- Front plate of the sloping control panel on a benchtop rotary evaporator. It guides the keys, frames the display and carries the circuit board.
- Datum: panel centreline; y runs up the slope from the panel's foot; depth runs back from the housing's face.
- Housing: a seat 1.5 mm deep with a ledge of about 4 mm all round. It is 113 mm wide at y 22.5, 95 at y 92 and 67 at y 160.5.
- Six 10.5 mm keys with 12.9 mm flanges, at (±20.5, 122), (±20, 40) and (±35, 40). Travel 0.3 mm.
- Encoder bush, 7 mm, at (0, 40); lamp, 3 mm, at (0, 122).
- Display, 70 × 58 mm, at (0, 81), its front 1.8 mm deep.
- Board front 9.5 mm deep, with 3.2 mm holes at (±41, 54) and (±20, 136).
- A bonded foil covers the front and must flex over each key.
- Mains parts behind; ethanol wiping in front.
- 2,000 a year.

The plate has to locate everything on the panel and leave the foil free to move over the keys. One moulding in flame-retardant PC-ABS does this, as mains parts sit behind it.

It is 2 mm thick, and 1 mm narrower and shorter than its seat, so it drops in and is glued to the ledge. The key holes are 11 mm: 0.25 mm of play round each key, yet too small for the 12.9 mm flange, which keeps the key captive. The 66 × 54 mm window overlaps the display by 2 mm on every side and hides its edge.

Round each key the front is sunk 0.3 mm over an 18 mm circle. The foil then has (18 − 10.5) / 2 = 3.75 mm of free width to flex. Stuck right up to the hole, it would have 0.25 mm.

Four bosses, 8 mm long, reach back to the board. Their 2.4 mm holes take 2.9 mm tapping screws and stop at the plate's back, so the front stays whole.

CAD program (build123d, mm):

```python
"""Fascia. z = 0 is the housing's face and z points out of it, toward the user, so depths behind the face are negative."""

from math import radians, tan
from build123d import *

KEYS = [(-20.5, 122), (20.5, 122), (-35, 40), (-20, 40), (20, 40), (35, 40)]
KEY_D = 11
DIAL = (0, 40)
LAMP = (0, 122)
LCD = (0, 81)
LCD_WINDOW = (66, 54)
REBATE = 1.5
FASCIA_T = 2
PANEL_BOARD = -9.5
KEY_RELIEF_D, KEY_RELIEF_DEPTH = 18, 0.3  # round each key the overlay spans a recess, free of adhesive, so that a finger can flex it
PANEL_SCREWS = [(-41, 54), (41, 54), (-20, 136), (20, 136)]
HERE = Location()
CUT = Mode.SUBTRACT


def outline(points):
    """A face through points (x, y). Two more numbers: reached by an arc through them. One more: the corner's radius."""
    with BuildSketch() as sketch:
        with BuildLine():
            for a, b in zip(points[-1:] + points, points):
                if len(b) > 3:
                    ThreePointArc(a[:2], b[2:4], b[:2])
                else:
                    Line(a[:2], b[:2])
        make_face()
        for p in points:
            if len(p) % 2:
                fillet(sketch.vertices().sort_by_distance((*p[:2], 0))[0], p[-1])
    return sketch.face()


def turned(points, at=HERE, mode=Mode.ADD):
    """Revolves a section of (radius, height)."""
    add(at * Solid.revolve(Plane.XZ * outline(points), 360, Axis.Z), mode=mode)


def rod(d, start, end, at=HERE, mode=Mode.ADD, draft=0):
    """A round boss or hole, d across at its start and narrowing by the draft."""
    turned([(0, start), (d / 2, start), (d / 2 - abs(end - start) * tan(radians(draft)), end), (0, end)], at, mode)


def oblong(w, h, r=0, x=0, y=0):
    return outline([(x + i * w / 2, y + j * h / 2, r)[:3 if r else 2] for i, j in ((-1, -1), (1, -1), (1, 1), (-1, 1))])


def fascia_plan(inset):
    low, high, r = 23 + inset, 160 - inset, 7 - inset
    return outline([(56 - inset, low, r), (33 - inset, high, 47 - inset, 92, r), (inset - 33, high, r), (inset - 56, low, inset - 47, 92, r)])


with BuildPart() as p:
    with BuildSketch(Plane.XY.offset(-REBATE)):
        add(fascia_plan(0))
        for d, places in ((KEY_D, KEYS), (9, [DIAL]), (3.3, [LAMP])):
            with Locations(*places):
                Circle(d / 2, mode=CUT)
        add(oblong(*LCD_WINDOW, 1, *LCD), mode=CUT)
    extrude(amount=FASCIA_T)
    with Locations(*KEYS):
        rod(KEY_RELIEF_D, 0, -KEY_RELIEF_DEPTH, Pos(Z=FASCIA_T - REBATE), CUT, 45)
    with Locations(*PANEL_SCREWS):
        rod(6.2, -REBATE, PANEL_BOARD, draft=1)
        rod(2.4, PANEL_BOARD, -REBATE, mode=CUT, draft=0.6)

result = p.part
```
